The last gear of a small robot's drive turns a wheel axle at 57 rpm, with 0.35 N m at the peak and 0.45 N m when the track slips. Measure inward along the axle from its collar, which the gear stops against. The axle has a hexagon there, 4.5 mm across flats and 7.4 mm long. An acetal pinion of 12 teeth, module 0.5, 20°, profile shift +0.5, lies 15.85 mm away from 1.25 to 8.25 mm, and a larger gear begins just beyond it. The pinion has 0.2 mm of play on its shaft. The fixed boss of the pinion's shaft ends 1.0 mm from the datum and comes within 12.4 mm of the axle. The axle floats by 0.3 mm either way. The ratio is 50 to 12. The train is greased but open to room air, dry or humid. Quantity: 40,000 a year.

Against an acetal pinion I choose PA6, moulded to size. It swells by up to 0.7 % in humid air, so the 50 teeth are thinned by 0.1 mm and their roots are deep. Their tips are a little long, which helps to keep them in contact when the pinion moves away within its play.

The teeth run from 1.6 to 7.4 mm, a face of 5.8 mm. That leaves 0.6 mm to the fixed boss, or 0.3 mm with the axle's float. When the track slips, they carry 0.45 / 0.0125 = 36 N. With a form factor of 0.35 the root stress is 36 / (5.8 × 0.5 × 0.35) = 35 MPa.

A hub of 9 mm runs on to the collar, so the hexagon drives over 7.1 mm, all but the hole's 0.3 mm lead-in. The hole is 0.04 mm tight across flats. Between hub and rim the gear is cored out to a 2 mm web, so that it cools evenly and the rim stays round.

CAD program (build123d, mm):

```python
"""Output gear. Z = 0 is its inner face, 7.4 mm from the axle's collar, and Z points toward the collar."""

from functools import cache
from math import acos, atan, atan2, cos, degrees, dist, pi, radians, sin, tan
from build123d import *

DRAFT = 0.5
HEX_PRESS = 0.04
LEAD_IN = 0.3


def polar(start, length, angle):
    return start[0] + length * cos(radians(angle)), start[1] + length * sin(radians(angle))


MODULE, PRESSURE_ANGLE, DEDENDUM, ROOT_R = 0.5, 20, 1.4, 0.18  # deep roots leave room for the nylon gears to swell
WHEEL_ADDENDUM, THINNING = 1.15, 0.1  # the teeth are long, and stay in contact when the pinion floats on its shaft
WHEEL_TEETH = 50
GEAR_T = 2
OUTPUT_T, OUTPUT_HUB_D, OUTPUT_RIM_D = 5.8, 9, 20  # cored out to a web, from the collar's side
HEX_AF = 4.5
HEX_L = 7.4


def level(y):
    """The sketch plane at that height above the gear's inner face."""
    return Plane.XY.offset(y)


def gear_outline(teeth, shift=0.0, thinning=0.0, addendum=1.0):
    """An involute spur gear with round roots and a tooth on +X; each flank is the arc through three points of its involute."""
    alpha = radians(PRESSURE_ANGLE)
    pitch_r = MODULE * teeth / 2
    base_r, tip_r, root_r = pitch_r * cos(alpha), pitch_r + MODULE * (addendum + shift), pitch_r - MODULE * (DEDENDUM - shift)
    thickness = MODULE * (pi / 2 + 2 * shift * tan(alpha)) - thinning
    start_r = max(base_r, root_r + MODULE * (DEDENDUM - 1))

    def half_angle(r):
        roll = acos(min(base_r / r, 1))
        return degrees(thickness / 2 / pitch_r + tan(alpha) - alpha - tan(roll) + roll)

    flank = [(r, half_angle(r)) for r in (start_r, (start_r + tip_r) / 2, tip_r)]
    foot, step = half_angle(start_r), 360 / teeth

    # A root is two short slopes and the arc that they touch
    toe, centre = polar((0, 0), start_r, foot - step / 2), (root_r + ROOT_R, 0)
    touch = Vector(polar(centre, ROOT_R, degrees(atan2(toe[1], toe[0] - centre[0]) - acos(ROOT_R / dist(toe, centre)))))
    touch_r, touch_angle = touch.length, degrees(atan(-touch.Y / touch.X))
    with BuildSketch() as outline:
        with BuildLine():
            for k in range(teeth):
                rise = [polar((0, 0), r, k * step - a) for r, a in flank]
                fall = [polar((0, 0), r, k * step + a) for r, a in reversed(flank)]
                ThreePointArc(rise)
                Line(rise[-1], fall[0])
                ThreePointArc(fall)
                root = [polar((0, 0), r, (k + 0.5) * step + a) for r, a in ((touch_r, -touch_angle), (root_r, 0), (touch_r, touch_angle))]
                Line(fall[-1], root[0])
                ThreePointArc(root)
                Line(root[-1], polar((0, 0), start_r, (k + 1) * step - foot))
        make_face()
    return outline.sketch


@cache
def wheel_outline():
    return gear_outline(WHEEL_TEETH, thinning=THINNING, addendum=WHEEL_ADDENDUM)


with BuildPart() as gear:
    extrude(wheel_outline(), OUTPUT_T, dir=(0, 0, 1))
    with BuildSketch(level(OUTPUT_T)):
        Circle(OUTPUT_RIM_D / 2)
    extrude(amount=GEAR_T - OUTPUT_T, taper=2 * DRAFT, mode=Mode.SUBTRACT)
    with BuildSketch(level(GEAR_T)):
        Circle(OUTPUT_HUB_D / 2)
    extrude(amount=HEX_L - GEAR_T, taper=2 * DRAFT)
    fillet(gear.edges().filter_by_position(Axis.Z, GEAR_T - 0.1, GEAR_T + 0.1).filter_by(GeomType.CIRCLE), GEAR_T / 4)
    with BuildSketch():
        RegularPolygon((HEX_AF - HEX_PRESS) / 2, 6, major_radius=False)
    extrude(amount=HEX_L, mode=Mode.SUBTRACT)
    mouth = gear.faces().sort_by(Axis.Z)[-1].inner_wires()[0]
    chamfer(mouth.edges(), LEAD_IN)

result = gear.part
```
